Design the curved wall of the lower half of an alternator's end cover, which lets in cooling air (about 1 m³/s, estimated) and keeps hands from parts that turn within 100 mm of the shaft's axis and, through the end shield's windows, from the rotor's end, which reaches 215 mm radius and lies 99 mm inside the flange face; the upper half is closed against drips. Measured from the end shield's flange face, the wall sits on a turned rim of 344.8 mm radius that ends at 25 mm, meets M6 threads at 16 mm, 45° either side of the lowest point, and carries a half disc of 347 mm radius at 158 mm, which has 0.053 m² of openings of its own. M12 bolt heads 11.5 mm high stand on the flange at 368 mm radius, a fixed hood begins at 175 mm, so that the finished cover can move back only 15 mm before it must come off downward, and 300 are needed a year.

With 15 mm behind it, this cover cannot be drawn off along the shaft, so the wall is a half shell that drops away. Its edge stands 8 mm off the flange. Pulled back 5 mm, it passes over the 11.5 mm bolt heads.

It is 2 mm sheet steel, laser-cut flat with all its holes, then rolled to 345 mm inside radius, welded to the half disc and painted. The sweep is 179.6°, which leaves about 2 mm between the halves.

Seventy slots, 108 mm long and about 10.9 mm wide, give 0.082 m². With the disc's openings, air enters at no more than 1 / (0.082 + 0.053) = 7.4 m/s. The slots begin 11 mm beyond the shield's rim, so the rim covers none of them.

ISO 13857 asks for 100 mm behind a slot of 10 to 12 mm; behind the wall the nearest turning part is 245 mm away, and through the end shield's windows the rotor's end is √(130² + 135²) = 188 mm away. Two 6.6 mm holes take the M6 screws.

The part in CadQuery (millimetres):

```python
"""End cover band. z runs along the shaft from the alternator's engine end, with the end shield's flange face at z = 920; y points up."""

import math
import cadquery as cq

CLEAR = {4: 4.5, 5: 5.5, 6: 6.6, 8: 9, 10: 11, 12: 13.5, 16: 17.5}  # clearance hole by thread
SHEET = 2
FRAME_R = 353
FRAME_T = 8
FRAME_Z1 = 880
RING_T = 20
ALTERNATOR_L = 1080


def size(span):
    return span[1] - span[0]


def about(width, centre=0):
    return centre - width / 2, centre + width / 2


def polar(r, angle):
    return r * math.cos(math.radians(angle)), r * math.sin(math.radians(angle))


def sector(plane, r0, r1, a0, a1):
    """A closed outline between two radii and two angles."""
    middle = (a0 + a1) / 2
    return (
        plane.moveTo(*polar(r0, a0))
        .lineTo(*polar(r1, a0))
        .threePointArc(polar(r1, middle), polar(r1, a1))
        .lineTo(*polar(r0, a1))
        .threePointArc(polar(r0, middle), polar(r0, a0))
        .close()
    )


def sectors(fields, zs):
    outlines = cq.Workplane("XY", origin=(0, 0, zs[0]))
    for f in fields:
        outlines = sector(outlines, *f)
    return outlines.extrude(size(zs))


def shell_slots(r, middle, count, pitch, wide, zs):
    """Slots along a rolled shell, too narrow for a hand; middle, pitch and width in degrees."""
    angles = [middle + (i - (count - 1) / 2) * pitch for i in range(count)]
    return sectors([(r - 5, r + 5, *about(wide, a)) for a in angles], zs)


SHIELD_Z = FRAME_Z1 + RING_T
COVER_Z, COVER_R = SHIELD_Z + RING_T, FRAME_R - FRAME_T
COVER_SCREW_ANGLES, COVER_EDGE_Z, COVER_SCREW_Z = (225, 315), COVER_Z + 8, COVER_Z + 16
COVER_SWEEP, COVER_SLOT_ZS = 179.6, (COVER_Z + 36, ALTERNATOR_L - 16)  # two halves; in the finished set this one comes off downward


def cover_half(middle):
    half = sectors([(COVER_R, COVER_R + SHEET, *about(COVER_SWEEP, middle))], (COVER_EDGE_Z, ALTERNATOR_L - SHEET))
    for a in COVER_SCREW_ANGLES:
        across = cq.Plane(origin=(0, 0, COVER_SCREW_Z), xDir=(0, 0, 1), normal=(*polar(1, a), 0))
        half = half.cut(cq.Workplane(across).circle(CLEAR[6] / 2).extrude(360))
    return half


band = cover_half(-90)
band = band.cut(shell_slots(COVER_R, -90, 70, 2.5, 1.8, COVER_SLOT_ZS))  # air inlet

result = band
```
